Two arms carry each lamp head of a book scanner, hinged on M8 bolts 65 mm above the table, and swing from upright to 23 degrees outward. Positions are (inward, up along the arm) in mm from the pivot. A friction bolt, M6, at (156, -28) slides in the base wall 1.5 beside the arm. The base's deck overhangs from 205 inward, 60 above the pivot, when the arm leans out; keep 25 clear for fingers. The head's discs, 240 across, centre on (0, 930) with M6 bolts at (-31, 864) and (31, 996); lower places use (0, 402) with (0, 547), and (-22, 622) with (28, 758). A 9 mm rail enters with tabs 24 high at 84 and 172 and a screw at 128; its cap has tabs 24 wide at (±30, 194.5). A hand pushes each arm's head end with 19 N. All bolts tighten from the far side only. 80 a year.

The arm is weakest at the cap's two slots, where the hand's 19 N, 735 mm farther up, give 14 N m. Of a plywood strip 110 mm wide and 9 mm thick, a section modulus of about 10,600 mm³ remains there, so the stress is 1.3 MPa. The laser cuts the whole L-shaped outline from flat sheet.

The foot's toe carries the friction bolt. Its tip is 180 mm inward of the pivot when the arm leans out, which keeps the 25 mm from the deck, and its top is then level at 57 mm, below the deck's underside.

The foot's underside lies 40 mm below the pivot: at 52 mm it would come down to 13 mm above the table as the arm is raised upright, where 25 mm must stay clear for fingers. The heel needs a 60 mm radius: a square corner would swing 58 mm below the pivot, to 7 mm above the table, and a 40 mm radius would leave 19 mm. The whole foot now stays 25 mm above the table at any lean. The upper end follows the head's disc, with a 120 mm radius.

Bolt holes are square, 8.5 mm at the pivot and 6.6 mm elsewhere, so that carriage bolts can't turn while their nuts are tightened. The rail's screw gets a round hole, and the toe has one more.

CAD program (build123d, mm):

```python
"""Arm."""

import math
from build123d import *

T = 9  # beech-faced plywood, left bare; T is the sheet as measured, and the slots follow it
PLAY = 0.3  # of a tab in its slot: EN 315 lets a sheet stray so far from its mean
M6_HOLE, M8_HOLE = 6.6, 8.5
NECK_HOLE = 6.6
LEAN = 23
ARM_L, ARM_W, HEEL, HEEL_R = 930, 110, 40, 60  # the foot stays 25 above the table at any lean, clear for fingers
TOE_TIP, TOE_TOP, TOE_R = 180, 57, 12  # from the pivot, level and plumb with the arm leaning out
TOE_BOLT, TOE_HOLE = (156, -28), (125, -8)
SPARE_HOLES = ((0, 402), (0, 547), (-22, 622), (28, 758))  # two lower places for the head
RAIL_TOP = 190
RAIL_TAB = 24
RAIL_TABS = (84, 172)
RAIL_SCREW = 128
CAP_ENDS = (-30, 30)
CHEEK_R = 120
BOLT_SPAN, BOLT_SLANT = 145, 25


def polar(r, angle):
    return Vector(r * math.cos(math.radians(angle)), r * math.sin(math.radians(angle)))


ARM_BOLTS = [Vector(0, ARM_L) + polar(side * BOLT_SPAN / 2, 90 - BOLT_SLANT) for side in (-1, 1)]


def slots(places, w, h):
    """Cuts the slots for tabs of w x h."""
    with Locations(*places):
        Rectangle(w + PLAY, h + PLAY, mode=Mode.SUBTRACT)


def holes(places, d=M6_HOLE):
    with Locations(*places):
        Circle(d / 2, mode=Mode.SUBTRACT)


def square_holes(places, side=NECK_HOLE):
    """For the necks of carriage bolts, so that they don't turn with their nuts."""
    with Locations(*places):
        Rectangle(side, side, mode=Mode.SUBTRACT)


def corners(sketch, points):
    return [sketch.vertices().sort_by_distance((*p, 0))[0] for p in points]


# the toe's top is level and its tip plumb when the arm leans out
cos, sin = polar(1, LEAN).X, polar(1, LEAN).Y
toe_low = ((TOE_TIP - HEEL * sin) / cos, -HEEL)
toe_high = (TOE_TIP * cos + TOE_TOP * sin, TOE_TOP * cos - TOE_TIP * sin)
instep = (ARM_W / 2, (TOE_TOP - ARM_W / 2 * sin) / cos)
heel = (-ARM_W / 2, -HEEL)
crown = ARM_L + math.sqrt(CHEEK_R**2 - (ARM_W / 2) ** 2)
with BuildPart() as arm:
    with BuildSketch() as s:
        with BuildLine():
            Polyline((-ARM_W / 2, crown), heel, toe_low, toe_high, instep, (ARM_W / 2, crown))
            RadiusArc((-ARM_W / 2, crown), (ARM_W / 2, crown), CHEEK_R)
        make_face()
        fillet(corners(s, [heel, instep]), HEEL_R)
        fillet(corners(s, [toe_low, toe_high]), TOE_R)
        square_holes([(0, 0)], M8_HOLE)
        holes([TOE_HOLE, (0, RAIL_SCREW)])
        square_holes([TOE_BOLT, *SPARE_HOLES, *ARM_BOLTS])
        slots([(0, v) for v in RAIL_TABS], T, RAIL_TAB)
        slots([(w, RAIL_TOP + T / 2) for w in CAP_ENDS], RAIL_TAB, T)
    extrude(amount=T)

result = arm.part
```
